This sliding head sets flange height on a hand roller bender. Datum: x from centreline, y back from 3 mm ahead of the sheet's edge, z up from the lower rods.

- Rods: four, 15 mm, along y at x ±61, z 0 and 30.75. Two 15 × 17 × 10 bushes each; up to 3.2 kN per bush.
- Edge guides: upright bearing stacks 16 × 15, 3 mm spacer below, 0.5 mm shim above, on 5 h8 × 32 dowels at x ±24 and ±96, y 11. Push 200 N.
- Sheet underside: z 15.
- Supports: paired 625 bearings along y at x 0, ±37, ±85, z 7, on M5 × 20 screws.
- Foremost position: 30 mm rollers reach y 7 on the upper rods, 0.45 off axis, and y 25 on the lower rods, where 24 mm buffers stop it at y 30.2.
- Rearmost: a frame stops it at y 56, round the lower rods.
- M6 locking studs press down on the upper rods through M8 × 1 × 6 inserts.
- Outdoors; 1,500 yearly.

Most of this shape is open space round rollers, so I cast it in A356 in a gravity die and machine only the working faces. Powder coat protects the rest.

Two tall bosses tie upper and lower rods together. Recesses of 32 mm swallow the rollers: 9 mm deep above, 30.2 mm below, where the floor meets the buffer. The upper bosses end at y 44. That leaves the lower rods too little length for two bushes, so 26 mm tails run on to y 56 and also meet the rear stop.

A bridge out to x ±102.5 has a window 20 mm deep at the front for the guides and the sheet's edge. Each dowel slides through the top ledge and is tight only in the lower one, in a 4.97 H6 seat. A 4.8 mm hole below forms a shoulder and lets a drift in.

The support seats are 8 mm across and 1 mm proud, so they touch only the bearings' inner rings. The locking holes lie at y 29, between the upper bushes.

The part in build123d (millimetres):

```python
"""Carriage."""

import math
from build123d import *

HEADS = (-61, 61)
TIP_BEARING = (10, 16.4, 30, 9)  # 6200-2Z: bore, inner ring, outside, width
SMALL_BEARING = (5, 8.5, 16, 5)  # 625-2Z
TIP_D, TIP_W = TIP_BEARING[2:]
SMALL_D, SMALL_W = SMALL_BEARING[2:]
LOWER_STACK = 3
GAP_MIN = 0.3
GAP_MAX = 1.2
ECCENTRIC = (GAP_MAX - GAP_MIN) / 2
RISE = TIP_D + GAP_MIN + ECCENTRIC  # lower rod to upper rod
LEAST = 5
DRAFT = 2  # degrees, of the casting
CHAMFER = 0.5
CLIP_T = 1
CLIP_LAND = 1.2
BUFFER_T = 3
CLIP_Y = LOWER_STACK * TIP_W + CLIP_LAND
BUFFER_Y = CLIP_Y + CLIP_T
CARRIAGE_L, BRIDGE_L, PARTING_Y = 44, 24.5, 21.5
TAIL_D, TAIL_Y = 26, 56  # the lower bosses run on behind, for their second bush
BOSS_R, BLEND_R, EDGE_R = 20, 4, 1
EAR_X, EAR_FRONT_R, EAR_BACK_R = 102.5, 7, 2.5
BRIDGE_Z, WINDOW_Z = (-1.5, 35), (9, 29.5)
WINDOW_L, WINDOW_R, FLOOR_R = 20, 2, 1.5
HOOD_R, HOOD_Z = 19.5, 20  # the upper bosses end here, so that the sheet passes under them
LUG_W, LUG_H = 15, 6  # under the middle of the top ledge
GUIDE_X, GUIDE_Y = (-96, -24, 24, 96), 11
FENCE_Y = GUIDE_Y - SMALL_D / 2  # where the sheet's edge runs
RECESS_D, RECESS_STOCK = 32, 1.2  # the recesses swallow the tip rollers and stay clear of them
STOP_Y = BUFFER_Y + BUFFER_T - (LEAST - FENCE_Y)  # the lower recesses' floor, which meets the buffers
RECESSES = ((RISE, TIP_W), (0, STOP_Y))  # height and depth
SUPPORT_X, SUPPORT_Z = (-85, -37, 0, 37, 85), (TIP_D - SMALL_D) / 2  # their tops are level with the lower rollers'
SUPPORT_BOSS_D = 11
SEAT_D, SEAT_H = 8, 1  # bears on the support rollers' inner rings only
SUPPORT_THREAD, SUPPORT_DEPTH = 5, 12  # M5
CENTRE_HOLE_D, CENTRE_HOLE_Y = 5, 17
CLAMP_Y = 29
BUSH_D = 17
PIN_D, PIN_L, PIN_Z = SMALL_BEARING[0], 32, 1.5  # ISO 2338 h8: slides through the top ledge and the bearings
PIN_SEAT = PIN_D - 0.03  # H6: it is tight in the lower ledge only
PIN_PILOT = PIN_D - 0.2  # left under the seat: a shoulder for the pin, and a way in for a drift
PIN_SEAT_Z = PIN_Z + CHAMFER - (PIN_D - PIN_PILOT) / 2
SPACER_D = 10
SPACER_L = 3
GUIDE_Z = WINDOW_Z[0] + (GUIDE_Y + SPACER_D / 2) * math.tan(math.radians(DRAFT)) + SPACER_L
INSERT_D = 8
UP = (Align.CENTER, Align.CENTER, Align.MIN)
DOWN = (Align.CENTER, Align.CENTER, Align.MAX)


def across(y, way=-1):
    """The plane square to the rods at y, facing the front (-1) or the back (1)."""
    return Plane((0, y, 0), (-way, 0, 0), (0, way, 0))


def drafted(sketch, start, end, edge_r=0):
    """A front view drawn from y = start to y = end with the die's draft, its far edges rounded."""
    bodies = []
    for face in sketch.faces():
        with BuildPart() as body:
            extrude(face, abs(end - start))
            draft(body.faces() - body.faces().filter_by(Plane.XY), Plane.XY, DRAFT)
            if edge_r:
                fillet(body.edges().group_by(Axis.Z)[-1], edge_r)
        bodies.append(across(start, math.copysign(1, end - start)) * body.part)
    return bodies


def carriage_casting():
    """The carriage before it is machined."""
    with BuildSketch() as bosses:
        with Locations([(x, RISE / 2) for x in HEADS]):
            SlotCenterToCenter(RISE, 2 * BOSS_R, rotation=90)
    with BuildSketch() as outline:
        add(bosses.sketch)
        with Locations((0, sum(BRIDGE_Z) / 2)):
            Rectangle(2 * EAR_X, BRIDGE_Z[1] - BRIDGE_Z[0])
        fillet([v for v in outline.vertices() if abs(v.X) < EAR_X - 1 and round(v.Y, 2) in BRIDGE_Z], BLEND_R)
    with BuildSketch() as window:  # for the guide rollers and the sheet's edge
        with Locations((0, WINDOW_Z[1])):
            Rectangle(2 * (EAR_X + EAR_FRONT_R), WINDOW_Z[1] - HOOD_Z, align=(Align.CENTER, Align.MAX))
            Trapezoid(LUG_W, LUG_H, 65, rotation=180, align=(Align.CENTER, Align.MIN), mode=Mode.SUBTRACT)
        with Locations([(x, RISE) for x in HEADS]):
            Circle(HOOD_R, mode=Mode.SUBTRACT)
        with Locations((0, HOOD_Z)):
            Rectangle(2 * (EAR_X + EAR_FRONT_R), HOOD_Z - WINDOW_Z[0], align=(Align.CENTER, Align.MAX))
        with Locations([(x, SUPPORT_Z) for x in SUPPORT_X]):
            Circle(SUPPORT_BOSS_D / 2, mode=Mode.SUBTRACT)
        fillet(window.vertices(), WINDOW_R)
    with BuildPart() as back:
        add(drafted(outline.sketch, PARTING_Y, BRIDGE_L))
        ends = back.edges().group_by(Axis.Y)[-1].sort_by(Axis.X)
        fillet([ends[0], ends[-1]], EAR_BACK_R)
        fillet(back.edges().group_by(Axis.Y)[-1].filter_by_position(Axis.X, *HEADS), EDGE_R)
    with BuildPart() as casting:
        add(drafted(outline.sketch, PARTING_Y, 0))
        ends = casting.edges().group_by(Axis.Y)[0].sort_by(Axis.X)
        fillet([ends[0], ends[-1]], EAR_FRONT_R)
        add(drafted(window.sketch, 0, WINDOW_L, FLOOR_R), mode=Mode.SUBTRACT)
        fillet(casting.edges().group_by(Axis.Y)[0].filter_by_position(Axis.X, *HEADS), EDGE_R)
        add(back.part)
        add(drafted(bosses.sketch, PARTING_Y, CARRIAGE_L, EDGE_R))
        corners = casting.edges().filter_by(Axis.Z).filter_by_position(Axis.Y, BRIDGE_L - 0.1, BRIDGE_L + 0.1)
        fillet(corners.filter_by_position(Axis.X, -GUIDE_X[-1], GUIDE_X[-1]), FLOOR_R)
        with BuildSketch(mode=Mode.PRIVATE) as tails:
            with Locations([(x, 0) for x in HEADS]):
                Circle(TAIL_D / 2)
        add(drafted(tails.sketch, CARRIAGE_L, TAIL_Y, EDGE_R))
        fillet(casting.edges().filter_by_position(Axis.Y, CARRIAGE_L - 0.1, CARRIAGE_L + 0.1).filter_by(lambda edge: edge.is_closed), FLOOR_R)
        for z, depth in RECESSES:
            with BuildSketch(mode=Mode.PRIVATE) as cores:
                with Locations([(x, z) for x in HEADS]):
                    Circle(RECESS_D / 2 - RECESS_STOCK)
            add(drafted(cores.sketch, 0, depth - RECESS_STOCK, FLOOR_R), mode=Mode.SUBTRACT)
        with BuildSketch(mode=Mode.PRIVATE) as seats:  # for the support rollers' inner rings
            with Locations([(x, SUPPORT_Z) for x in SUPPORT_X]):
                Circle(SEAT_D / 2)
        add(drafted(seats.sketch, 0, -SEAT_H))
    return casting.part


with BuildPart() as carriage:
    add(carriage_casting())
    for z, depth in RECESSES:
        with Locations(across(0)), Locations([(x, z) for x in HEADS]):
            CounterBoreHole(BUSH_D / 2, RECESS_D / 2, depth, TAIL_Y + 1)
    with Locations(across(-SEAT_H)), Locations([(x, SUPPORT_Z) for x in SUPPORT_X]):
        Cylinder(SUPPORT_THREAD / 2, SUPPORT_DEPTH, align=DOWN, mode=Mode.SUBTRACT)
    with Locations([(x, GUIDE_Y, GUIDE_Z) for x in GUIDE_X]):
        Cylinder(PIN_D / 2, PIN_L, align=UP, mode=Mode.SUBTRACT)
        Cylinder(PIN_SEAT / 2, GUIDE_Z - PIN_SEAT_Z, align=DOWN, mode=Mode.SUBTRACT)
        Cylinder(PIN_PILOT / 2, PIN_L, align=DOWN, mode=Mode.SUBTRACT)
    with Locations((0, CENTRE_HOLE_Y, 0)):
        Hole(CENTRE_HOLE_D / 2, BRIDGE_Z[1] + 1)
    with Locations([(x, CLAMP_Y, RISE) for x in HEADS]):
        Cylinder(INSERT_D / 2, BOSS_R + 1, align=UP, mode=Mode.SUBTRACT)

result = carriage.part
```
